A small servo stands on a 10 mm aluminium floor and drives a belt below it. To tension the belt it shifts 1.5 mm either way, so the floor's holes are oversize: 7.5 for the screws, 53 for the motor's pilot. I need something under the floor for the four M4 x 20 screws to pull against.

Datum: the motor's axis and the floor's underside. The screws stand on a 70 circle, at 45° to the belt, and pass a 6 mm motor flange first. The belt pulley is 53.6 across and begins 4 below the floor. A guide rod's surface lies 46 from the axis, away from the belt's far end. Belt pull peaks at about 160 N. There is no room for a spanner on loose nuts. Two a year.

Four loose nuts could neither be held nor kept in line, so one plate carries all four threads and shifts with the motor. It is laser-cut S235: steel, because the M4 threads have little depth.

Flange, floor and plate add up to 6 + 10 + 4 = 20 mm, exactly the screw's length. At 4 mm thick the plate gives nearly six turns of thread, and it ends level with the top of the pulley.

The middle hole is 57, so the 53.6 pulley keeps 1.7 mm of clearance all round even if it sits slightly high. Between that hole and each M4 thread 4.5 mm of steel remain. The outside is 70 square with 6 mm corners. It reaches 35 from the axis and stays well clear of the guide rod when the motor is shifted.

The model, in CadQuery:

```python
"""Nut plate."""

import cadquery as cq

NUT_PLATE = (70, 57, 4)
SERVO_60 = (70, 4)  # bolt circle, thread

size, hole, thick = NUT_PLATE
pcd, m = SERVO_60

result = (
    cq.Workplane("XY")
    .rect(size, size)
    .extrude(-thick)
    .edges("|Z")
    .fillet(6)
    .faces(">Z")
    .workplane(origin=(0, 0, 0))
    .hole(hole)
    .faces(">Z")
    .workplane(origin=(0, 0, 0))
    .polarArray(pcd / 2, 45, 360, 4)
    .hole(m)
)
```
